The camera bracket under a drone's nose reaches well forward of its own screws, and a pair of these parts holds up its front end. Take the M3 screw's axis on the flat front of the nose as datum. The bracket's cross-beam has its rear face 38 mm forward of the nose, and its 2.4 mm hole lies 26.5 mm lower and 5 mm further outboard, parallel to the nose screw. The beam is 10 mm thick there. At 3 g each side carries 7.5 N downwards. The same part should serve left and right; with two per aircraft that makes 2,000 a year.

Fixed at both ends, the part works as a tie while the bracket's own beams take the thrust. With 27 mm of drop over 38 mm of reach, 7.5 N becomes 7.5 x 46.6 / 27 = 13 N of pull.

A flat web 4 mm thick joins two round bosses. A long slot splits it into two legs about 2 mm wide at the narrowest, so the stress is only 13 / (2 x 2 x 4) = 0.8 MPa. Glass-filled nylon is ample, and moulding gives web and bosses in one shot.

The upper boss is 8 mm across and 6 mm long, with a 3.4 mm hole for the nose screw. The lower one, 5.5 mm across, has a 1.85 mm pilot 7 mm deep for a thread-forming screw through the beam. Both holes run across the mould's draw and are drilled. The web is symmetrical about its middle plane, so one part fits both sides.

The model, in OpenSCAD:

```openscad
// Gimbal brace. The twin strut from the nose down to the frame's front: x runs down, z forward.

$fn = 96;
eps = 0.01;

CLEAR_3 = 3.4;  // clearance drill
HULL_X = 120;
NOSE_Z = 264.5;
NOSE_DEPTH = 9;
NOSE_SCREWS = [[-28, 2], [28, 2]];
FRONT_DAMPER = [-172, 50, 229];
DAMPER_H = 16;
BEAM_H = 6;
CROSS_W = 10;
FRAME_Z = FRONT_DAMPER[2] + DAMPER_H / 2;  // underside, front
BRACE_FEET = [for (y = [33, -33]) [y, FRAME_Z + BEAM_H / 2]];  // y, z
BRACE_T = 4;
BRACE_EYE = 8;
BRACE_BOSS = 6;
BRACE_PILOT = [1.85, 7];  // diameter, depth

BRACE_TOPS = [for (s = NOSE_SCREWS) [-s[0], NOSE_Z + s[1]]];  // y, z
BRACE_DROP = norm(BRACE_FEET[0] - BRACE_TOPS[0]);
BRACE_REACH = -HULL_X - NOSE_DEPTH - FRONT_DAMPER[0] - CROSS_W / 2;
drilled = true;

web = [
    [2, 0.5],
    [10, 1.5],
    [BRACE_DROP - 3.5, BRACE_REACH - 14],
    [BRACE_DROP, BRACE_REACH - 8],
    [BRACE_DROP, BRACE_REACH - 1.5],
    [BRACE_DROP - 11, BRACE_REACH - 9],
    [3.2, BRACE_BOSS - 0.5],
    [2, BRACE_BOSS - 0.5]
];
window = [[6, 4.5], [8.7, 5], [21, 25], [20, 30.5]];
window_r = 0.8;

// Drilled hole that ends in the drill's point.
module blind(d, depth) {
    rotate_extrude()
        polygon([
            [0, -depth - d / 2 / tan(59)],
            [d / 2, -depth],
            [d / 2, 0.5],
            [0, 0.5]
        ]);
}

module brace() {
    difference() {
        union() {
            rotate([90, 0, 0])
                linear_extrude(BRACE_T, center = true)
                    difference() {
                        polygon(web);
                        offset(r = window_r) offset(delta = -window_r) polygon(window);
                    }
            cylinder(d = BRACE_EYE, h = BRACE_BOSS);
            translate([BRACE_DROP, 0, BRACE_REACH - 9])
                cylinder(d = 5.5, h = 9);
        }
        if (drilled) {
            translate([0, 0, -eps])
                cylinder(d = CLEAR_3, h = BRACE_BOSS + 2 * eps);
            translate([BRACE_DROP, 0, BRACE_REACH])
                blind(BRACE_PILOT[0], BRACE_PILOT[1]);
        }
    }
}

brace();
```
